A transport cart's deck is a folded 3 mm steel channel, open side down, 700 mm wide and 110 mm deep, with a 14 mm flange turned in under each side and 6 mm outside radii at all four bends, and this part closes its rear end; 120 are needed a year for dry indoor use. From the middle of the top edge, a recess for the main switch, 90 x 72 mm inside with 2 mm walls, sits behind the part at 56 mm down, and an emergency stop with a 22 mm threaded barrel and a 50 mm ground plate stands 200 mm to one side at the same height. People push a dead cart here with up to about 240 N, and the part may not hang below the channel.

The part is a flat closure with two openings, so it is laser cut from 3 mm S235, the same steel and thickness as the channel it is welded to. No bends are needed: the channel and the frame behind it take the 240 N push.

The outline is 700 x 109 mm, which stays 1 mm above the channel's lower edge. Its 6 mm corner radii follow the channel's outside bends, so the seam can be ground to one surface. The window is 90 x 72 mm, equal to the inside of the recess, with 3 mm corners. It leaves a strip of 20 mm above and 17 mm below. The stop button gets a 22.3 mm hole at 200 mm from the middle, far enough from the window for its 50 mm ground plate to lie on flat metal.

The part in CadQuery (millimetres):

```python
"""End plate."""

import cadquery as cq

DECK_W = 700
DECK_TOP = 335
SKIRT = 110
SKIN = 3
END_H = SKIRT - 1
PANEL_Z, PANEL_HOLE = 279, 22.3  # IEC 60947-5-1 mounting holes
PAN_H = 72
END_PAN_L = 90
END_STOP_Y = -200


def end_blank():
    return (
        cq.Workplane("XY")
        .center(0, -END_H / 2)
        .rect(DECK_W, END_H)
        .extrude(SKIN)
        .edges("|Z")
        .fillet(2 * SKIN)
    )


def make_end_plate():
    panel = cq.Workplane("XY", origin=(0, PANEL_Z - DECK_TOP, 0))
    window = panel.rect(END_PAN_L, PAN_H).extrude(SKIN).edges("|Z").fillet(SKIN)
    stop_hole = panel.moveTo(END_STOP_Y, 0).circle(PANEL_HOLE / 2).extrude(SKIN)
    return end_blank().cut(window).cut(stop_hole)


result = make_end_plate()
```
